We need the link between a pump's steel drive stem and its ceramic plunger. Zero is the face on which your part seats, and forwards is positive.

Behind zero is a 1 mm washer on the stem's 18 mm end, which has two flats 15 mm apart. The stem's nose, 9.97 mm in diameter, stands 4 mm past zero. An M6 stud continues from it to 14 mm. The plunger is a plain ceramic rod, 11 x 110 mm, and its tip must lie at 138 mm. It has no thread or head, and must be in line with the nose.

The push is 6.55 kN; the return pull is only seal friction and inertia. At full stroke the surrounding 25 mm bore ends at 59.5 mm. Drips of fresh water reach it. Fitters must be able to tighten it with a spanner. Make 6,000 a year.

Hexagon bar gives the spanner its flats without milling, so I saw 304 stainless, 19 mm across flats, and turn both ends. Its corners measure 22 mm and clear the 25 mm bore. The length of 58 mm stays 1.5 mm short of the bore's end.

The front socket is 11.03 mm wide and 30 mm deep, so the ceramic is bonded in with a thin, even film. Its floor at 28 mm puts the tip at 138 mm and takes the push directly; the bond carries only the return pull. A 3 mm hole from the floor into the stud's bore lets air and spare adhesive escape.

At the rear, a 10 mm register 5 mm deep fits the stem's nose and keeps the plunger in line. The M6 thread beyond it only holds the parts together.

The model, in CadQuery:

```python
"""Plunger holder."""

import math
import cadquery as cq

M6 = (6, 1, 5)
STEM_NOSE_D = 10
STEM_NOSE = 5
HOLDER_FLATS = 19
HOLDER_LENGTH = 58
HOLDER_SOCKET = 30
STUD_THREAD = 12
PLUNGER_BORE = 11.03
SOCKET_VENT = 3


def slope(degrees):
    return math.tan(math.radians(degrees))


def half_section(points):
    """The profile to revolve about Z, from (diameter, z) points."""
    return cq.Workplane("XZ").polyline([(d / 2, z) for d, z in points]).close()


def drill_depth(thread, depth):
    return depth + 2 * thread[1]


def tapped(body, face, thread, depth):
    """A blind tapped hole on the axis, from the selected end face."""
    return bored(body, face, [(thread[0], depth), (thread[2], drill_depth(thread, depth))])


def bored(body, face, steps):
    """A stepped bore on the axis, from the selected end face, from (diameter, depth) pairs."""
    for d, depth in steps:
        body = body.faces(face).workplane(origin=(0, 0, 0)).hole(d, depth)
    return body


def hexagon_chamfer(flats):
    return [(flats - 1, 0), (flats + 4, 2.5 * slope(30))]


def hexagon_bar(flats, length):
    """A length of hexagon bar with its corners chamfered at both ends."""
    ends = [(0, 0), *hexagon_chamfer(flats)]
    turned = half_section(ends + [(d, length - z) for d, z in ends[::-1]]).revolve(
        360, (0, 0, 0), (0, 1, 0)
    )
    return (
        cq.Workplane("XY")
        .polygon(6, flats / math.cos(math.radians(30)))
        .extrude(length)
        .intersect(turned)
    )


holder = hexagon_bar(HOLDER_FLATS, HOLDER_LENGTH)
holder = bored(holder, ">Z", [(PLUNGER_BORE, HOLDER_SOCKET)])
holder = bored(holder, "<Z", [(STEM_NOSE_D, STEM_NOSE)])
holder = tapped(holder, "<Z", M6, STEM_NOSE + STUD_THREAD)
holder = holder.faces("<Z").workplane(origin=(0, 0, 0)).hole(SOCKET_VENT)

result = holder
```
